Body of a ball screw nut, 3,000 a year. Z runs from its front face; X and Y from the axis.

- Screw: 30 mm, right hand, two starts, lead 36; 4.762 balls on a 30.5 circle; axial play 0.15 at most.
- Flange: M42 x 1.5, Z 0 to 20, tightened to 44 kN. A 4 x 16 pin at X -21.5 locks it.
- Return tube on +X: legs 7.02 outside, 5.2 inside, along X at (Y 14.3, Z 31.1) and (Y -14.3, Z 89.9). Feet at X 11, tongues to X 6.3.
- Its clamp: ears at X 22, M4 x 5 screws at (Y -8.7, Z 47.7) and (Y 8.7, Z 73.3).
- A second tube and clamp: half a turn round Z.
- Wipers: 36.08 x 4, one at each end; front kept by a 36.8 x 0.8 ring, rear by an M4 x 5 screw.
- M6 grease fitting on -Y.

Thrust 30 kN either way. Dusty. Length up to 120.

The track must be hard, while the nose takes 30 kN on top of its preload and must stay tough. So I use 16MnCr5 and case-harden only the track.

Sawn 44 mm square bar gives the clamp faces at X 22 without milling. The corners are turned to 52 mm. The track is a gothic arch of 2.6 mm radius with 0.02 mm of play a flank, or 0.12 mm along the axis. It runs out at both ends, so it can be cut in passes and lapped.

Behind the nose thread, a 40 mm undercut lets the tool out. There 74 kN on about 430 mm² gives 172 MPa at most, before bending and notch effects.

Each tube hole is 7.1 mm wide down to a step at X 11, then 5.2 mm into the track. Recesses of 36 mm by 8.5 mm grip the wipers. The grease port sits at Z 60.5, in the land between the tracks. The body is 103 mm long.

The part in CadQuery (millimetres):

```python
"""Nut body. Square bar with turned corners and a threaded nose; the tube holes meet the track at its pickups."""

from math import cos, hypot, pi, radians, sin, sqrt, tan
import cadquery as cq

BALL_D = 4.762  # 3/16 inch nominal; each nut gets the grade that gives 0.12 of axial play on a master screw
BALL_CIRCLE = 30.5
LEAD, STARTS = 36, 2
ARCH_R, CONTACT_ANGLE, BALL_PLAY = 2.6, 45, 0.02
ARCH_END = 60  # from here the flank runs out straight, which eases its edge
PICKUP_ANGLE = 20  # past the tangent, at each end of a turn and a half
LEG_SHIFT = 0.4  # the legs stand this far on along the lead, so that the ball clears the edge of the screw's groove
BODY_L, SQUARE, CORNER_D, BORE_D, EDGE = 103, 44, 52, 31.5, 0.5
NOSE_D = 42
NOSE_CHAMFER = 1
RELIEF_D, RELIEF_W, RELIEF_RAMP, RELIEF_R = 40, 3.6, 1.5, 1  # thread undercut
RECESS_D, RECESS_L = 36, 8.5  # for the wipers
GROOVE_D, GROOVE_W, WIPER_PLAY = 36.8, 0.9, 0.1  # for the snap ring
CIRCUIT_Z, WIPER_SCREW_Z = 60.5, 97  # middle of both circuits; the screw that locks the rear wiper
SEAT_X, LEG_HOLE_D = 11, 7.1  # the step that the tube stands on
TAP_HOLE_DEPTH = 6.4
SCREW_D = 4
SCREW_L = 5
PORT_D = 6
FLANGE_T = 20
PIN_D = 4
PIN_R = 21.5
PIN_HOLE_DEPTH = 16.5
TUBE_BORE = 5.2
CLAMP_SKEW = 30
CLAMP_SCREW_R = 15.5
WIPER_T = 4
BALL_R = BALL_CIRCLE / 2
WRAP = 270 + PICKUP_ANGLE  # from the middle of a circuit to each tube end
PICKUP_X, LEG_Y, LEG_Z = BALL_R * cos(radians(WRAP)), BALL_R * sin(radians(WRAP)), LEAD * WRAP / 360 + LEG_SHIFT
HALF_SPAN = hypot(LEG_Y, LEG_Z)
ARCH_SHIFT = ARCH_R - BALL_D / 2 - BALL_PLAY
RING_Z = RECESS_L - WIPER_T - WIPER_PLAY - GROOVE_W / 2
SIDES = [-1, 1]
FLATS = [cq.Plane(origin=(side * SQUARE / 2, 0, CIRCUIT_Z), xDir=(0, side * LEG_Y, LEG_Z), normal=(side, 0, 0))
         for side in SIDES]  # x along the tube's run
LEG_HOLES = [(end * HALF_SPAN, 0) for end in (1, -1)]
CLAMP_HOLES = [(-end * CLAMP_SCREW_R * sin(radians(CLAMP_SKEW)), end * CLAMP_SCREW_R * cos(radians(CLAMP_SKEW)))
               for end in (1, -1)]
WIPER_SCREW = (-RECESS_D / 2 - SCREW_L, 0, WIPER_SCREW_Z)
GREASE_HOLE = (0, -SQUARE / 2, CIRCUIT_Z)


def track_turn():
    """One turn of the ball track: two arcs that meet the ball at the contact angle."""
    helix = cq.Wire.makeHelix(LEAD, LEAD, BALL_R)
    back, aside = ARCH_SHIFT * cos(radians(CONTACT_ANGLE)), ARCH_SHIFT * sin(radians(CONTACT_ANGLE))
    apex, out, side = sqrt(ARCH_R**2 - aside**2) - back, ARCH_R * cos(radians(ARCH_END)) - back, ARCH_R * sin(radians(ARCH_END)) - aside
    mouth = side + out / tan(radians(ARCH_END))
    start = cq.Plane(origin=(BALL_R, 0, 0), xDir=(1, 0, 0), normal=(0, 2 * pi * BALL_R, LEAD))
    return (
        cq.Workplane(start)
        .moveTo(out, side)
        .radiusArc((apex, 0), ARCH_R)
        .radiusArc((out, -side), ARCH_R)
        .lineTo(0, -mouth)
        .lineTo(0, mouth)
        .close()
        .sweep(helix, isFrenet=True)
    )


turn = track_turn()

nose, relief, corner, recess, bore = NOSE_D / 2, RELIEF_D / 2, CORNER_D / 2, RECESS_D / 2, BORE_D / 2
points = [
    (recess + EDGE, 0), (nose - NOSE_CHAMFER, 0), (nose, NOSE_CHAMFER), (nose, FLANGE_T - RELIEF_W),
    (relief, FLANGE_T - RELIEF_W + RELIEF_RAMP), (relief, FLANGE_T), (corner, FLANGE_T), (corner, BODY_L - EDGE),
    (corner - EDGE, BODY_L), (recess + EDGE, BODY_L), (recess, BODY_L - EDGE), (recess, BODY_L - RECESS_L),
    (bore, BODY_L - RECESS_L), (bore, RECESS_L), (recess, RECESS_L), (recess, EDGE),
]
section = (
    cq.Sketch()
    .polygon(points + points[:1])
    .vertices(cq.selectors.BoxSelector((relief - 0.01, -1, -1), (relief + 0.01, FLANGE_T + 1, 1)))
    .fillet(RELIEF_R)
    .reset()
)

body = (
    cq.Workplane("XZ")
    .placeSketch(section)
    .revolve(360, (0, 0, 0), (0, 1, 0))
    .intersect(cq.Workplane().box(SQUARE, SQUARE, BODY_L, centered=(True, True, False)))
    .cut(cq.Workplane(origin=(0, 0, RING_Z)).cylinder(GROOVE_W, GROOVE_D / 2))
)
for k in range(-5, 3):
    body = body.cut(turn.translate((0, 0, CIRCUIT_Z + k * LEAD / STARTS)))

for flat in FLATS:
    body = (
        body.copyWorkplane(cq.Workplane(flat))
        .pushPoints(LEG_HOLES)
        .cskHole(LEG_HOLE_D, LEG_HOLE_D + 2 * EDGE, 90, SQUARE / 2 - SEAT_X)
        .pushPoints(LEG_HOLES)
        .hole(TUBE_BORE, SQUARE / 2 - PICKUP_X + EDGE)
        .pushPoints(CLAMP_HOLES)
        .hole(SCREW_D, TAP_HOLE_DEPTH)
    )

body = (
    body
    .cut(cq.Workplane("YZ", origin=WIPER_SCREW).circle(SCREW_D / 2).extrude(TAP_HOLE_DEPTH))
    .cut(cq.Workplane("XZ", origin=GREASE_HOLE).circle(PORT_D / 2).extrude(-SQUARE / 2))
    .cut(cq.Workplane().moveTo(-PIN_R, 0).circle(PIN_D / 2).extrude(PIN_HOLE_DEPTH))
)

result = body
```
